The lever of a precision weighing cell hangs from its frame on two of these strips, which together form a pivot without friction or play. Heights are from the pivot axis.

- Frame seat: from 3 mm above the axis upward, M3 screw at 6 mm.
- Lever seat: in the same vertical plane, from 3 mm below the axis downward, M3 screw at 6 mm.
- Turn ±0.22° about the axis, with as little resistance as possible.
- Carry 6 N of pull each, besides the cell's own weight: an overload of 11 N acts 5 mm from the pivot, and the coil 55 mm on its other side.
- Lie between 10.2 and 19 mm from the lever's midplane, where a corner radius and the lever's edge end. The screws are 15 mm from that plane.
- Be non-magnetic, and expand like the aluminium lever.
- Work at 5 to 40 °C.
- Yearly need: 6,000.

Each strip is 7075-T6 sheet, 0.5 mm thick, 8 mm wide and 20 mm long. The full thickness is for clamping and handling; only the middle 3 mm is thinned, to 0.08 mm, and bends.

Equal wire cuts from both faces leave the hinge in the strip's middle plane, so the pull passes straight through it. Its corners have 0.15 mm radii.

The loads leave a wide margin. A pull of 6 N gives 6 / (8 x 0.08) = 9 MPa, and a turn of 0.22° over 3 mm adds about 4 MPa. The alloy yields near 500 MPa. That strength allows a hinge this thin, and thinness counts most, since stiffness goes with its cube.

Two 3.4 mm holes, 12 mm apart, take the screws. The outline is laser-cut, so wire cutting is limited to the hinge.

The model, in OpenSCAD:

```openscad
// Pivot flexure, drawn flat: y is the height, with the pivot axis at y = 83, and z the thickness.

$fn = 96;

CLEAR_M3 = 3.4;
CELL_X = 20;
FLEX_T = 0.5;
HINGE_T = 0.08;
HINGE_L = 3;
LEVER_Z = 74;
LEVER_T = 6;
PIVOT_Z = 83;
STRIP_W = 8;
LEVER_MID = LEVER_Z + LEVER_T / 2;
HANGER_Z = 2 * PIVOT_Z - LEVER_MID;  // the upper screws of the pivot
STRIP_END = 4;
STRIP_SKINS = [
    [-1, (FLEX_T - HINGE_T) / 2],
    [(FLEX_T + HINGE_T) / 2, FLEX_T + 1]
];
eps = 0.01;

module rect(u0, u1, v0, v1, r) {
    offset(r = r)
        offset(delta = -r)
            translate([u0, v0])
                square([u1 - u0, v1 - v0]);
}

module pivot_blank() {
    difference() {
        linear_extrude(FLEX_T)
            rect(-STRIP_W / 2, STRIP_W / 2, LEVER_MID - STRIP_END, HANGER_Z + STRIP_END, 1);
        for (y = [LEVER_MID, HANGER_Z])
            translate([0, y, -eps])
                cylinder(d = CLEAR_M3, h = FLEX_T + 2 * eps);
    }
}

module notches() {
    translate([-CELL_X, 0, 0])
        rotate([90, 0, 90])
            linear_extrude(2 * CELL_X)
                for (span = STRIP_SKINS)
                    rect(PIVOT_Z - HINGE_L / 2, PIVOT_Z + HINGE_L / 2, span[0], span[1], 0.15);
}

difference() {
    pivot_blank();
    notches();
}
```
